The cutting motor of a robotic mower stands on the floor of a plastic cup. Wet grass is thrown at the floor from below, and the motor side must stay dry. This part fills the joint between motor and floor, and takes the buzz out of it.

From the motor's axis, in mm:
- Motor face: 63 diameter, with a centring boss of 26.
- Four M5 screws at radius 22, 90° apart, each through a collar of the floor, 8.6 in diameter and 1.6 high. The motor tightens onto these collars.
- Three screw posts in the cup come in to radius 32.7.
- Motor speed 2,400 rpm; the joint gets warm.
- Needed: 20,000 a year.

The collars fix the gap at 1.6 mm, so the pad's thickness sets how hard it seals. A 2 mm sheet of solid rubber would have to be pressed by 0.4 mm, or 20%, and the screws can't do that. Rubber keeps its volume, so the pad's 2,320 mm² would have to spread by 580, and the gaps round the boss and the collars take only 34. At 60 Shore A that needs some 20 kN even if every edge could bulge freely, about twice what four M5 screws can give under a plastic floor. The motor would stand off its collars, or the floor would bow.

So the pad is closed-cell EPDM sponge, 3 mm thick, whose cells shrink under load. The collars then press it by 1.4 mm, or 47%, with less than 1 kN, which closes the joint round the centring boss and each screw. EPDM stands water and warmth.

The collars also carry the screws' force past the rubber, so the screws stay tight. The price is that the pad damps the motor's face but does not isolate it.

The outline follows the motor at 63 mm, which leaves 1.2 mm to the posts. The centre hole of 26.3 fits closely round the boss, and four holes of 9 drop over the collars and locate the pad.

All of it is flat, so it is cut from sheet with a steel rule die in one stroke. A moulded pad would need a tool and gain nothing.

The model, in CadQuery:

```python
"""Motor pad."""

import cadquery as cq

MOTOR_D = 63
MOTOR_SCREW_R = 22
MOTOR_PILOT = 26.3
PAD_T = 3  # closed-cell EPDM sponge, drawn free; fitted, it is pressed to the collars' 1.6
COLLAR_HOLE = 9

result = (
    cq.Workplane("XY")
    .circle(MOTOR_D / 2)
    .circle(MOTOR_PILOT / 2)
    .polarArray(MOTOR_SCREW_R, 45, 360, 4)
    .circle(COLLAR_HOLE / 2)
    .extrude(PAD_T)
)
```
